This wheel sits on a small servo and tilts an underwater camera, inside a dry drum, through a 48-tooth acetal gear of module 0.8 and 3 mm width, 35.3 mm away; 100 are needed a year. Taking the gear's outer face as 0, the servo's 5.8 mm splined shaft ends at 4 mm and has an M2.5 thread in its end, the servo's case begins at 8.5 mm, and the camera's carrier sweeps across the teeth from 3 mm upward, out to 22 mm from its own axis. The camera turns 220° while the servo has 270°, and the servo's torque reaches 0.6 N m.

The travel sets the teeth. With 40, the servo turns 220 x 48 / 40 = 264°, inside its 270°. With 39 it would need 271°. Aluminium holds a set screw and runs well against acetal, so the piece is turned from 6061 and hobbed.

The teeth are only 2 mm wide, narrower than the mating gear, so the carrier passes over them with 1 mm to spare. The 13 mm hub behind them stays at least 28.8 mm from the carrier's axis and can therefore rise to 8 mm, 0.5 mm short of the servo's case.

A 5.85 mm bore, 4 mm deep, takes the shaft. From the other side an M2.5 screw sits in a 5 mm recess, 2.5 mm deep, and pulls a 1.5 mm web against the shaft's end. The bore is plain, so an M2.5 set screw through the hub bites into the splines and carries the torque: 0.6 / 0.0029 = 207 N at a stall.

CAD program (build123d, mm):

```python
"""Tilt pinion."""

import math
from build123d import *

CLEAR = {2: 2.4, 2.5: 2.9, 3: 3.4, 4: 4.5, 5: 5.5, 8: 9}
MODULE = 0.8
PINION_TEETH = 40
GEAR_Z = -22.5
BACKLASH = 0.16
SPLINE_D = 5.8
SPLINE_END = -18.5
PINION_W, PINION_HUB, PINION_SET_Z = 2, 13, 6  # narrower than the gear, so that the carrier swings over it 1 clear
SIDES = (-1, 1)  # the two flanks of a tooth
UP, DOWN = (Align.CENTER, Align.CENTER, Align.MIN), (Align.CENTER, Align.CENTER, Align.MAX)
FLIP = Rot(180, 0, 0)


def cos(angle):
    return math.cos(math.radians(angle))


def tan(angle):
    return math.tan(math.radians(angle))


def facing(origin, z_dir, x_dir=None):
    return Plane(origin=origin, z_dir=z_dir, x_dir=x_dir).location


def bore(d, depth):
    """A flat-bottomed hole from z = 0 down, at the places in use."""
    Cylinder(d / 2, depth, align=DOWN, mode=Mode.SUBTRACT)


def involute_teeth(teeth, plane):
    """A spur gear's outline, 20 degrees, with a tooth on +x."""
    pitch = MODULE * teeth / 2
    base, tip, root = pitch * cos(20), pitch + MODULE, pitch - 1.25 * MODULE

    def half_angle(radius):
        roll = math.acos(min(base / radius, 1))
        return 90 / teeth + math.degrees(tan(20) - math.radians(20) - math.tan(roll) + roll - BACKLASH / 2 / pitch)

    with BuildSketch(plane) as sketch:
        with BuildLine():
            for k in range(teeth):
                point = lambda radius, side, tooth=k: Vector(radius, 0).rotate(Axis.Z, 360 * tooth / teeth + side * half_angle(radius))
                for side in SIDES:
                    ThreePointArc(point(root, side), point(pitch, side), point(tip, side))
                Line(point(tip, -1), point(tip, 1))
                Line(point(root, 1), point(root, -1, k + 1))
        make_face()
    return sketch.sketch


top = SPLINE_END - GEAR_Z + 4
with BuildPart() as pinion:
    extrude(involute_teeth(PINION_TEETH, Plane.XY), PINION_W, (0, 0, 1))
    Cylinder(PINION_HUB / 2, top, align=UP)
    with Locations((0, 0, top)):
        bore(SPLINE_D + 0.05, 4)
    with Locations(FLIP):
        CounterBoreHole(CLEAR[2.5] / 2, 2.5, 2.5)
    with Locations(facing((PINION_HUB / 2, 0, PINION_SET_Z), (1, 0, 0))):
        bore(2.5, PINION_HUB / 2 - 2)

result = pinion.part
```
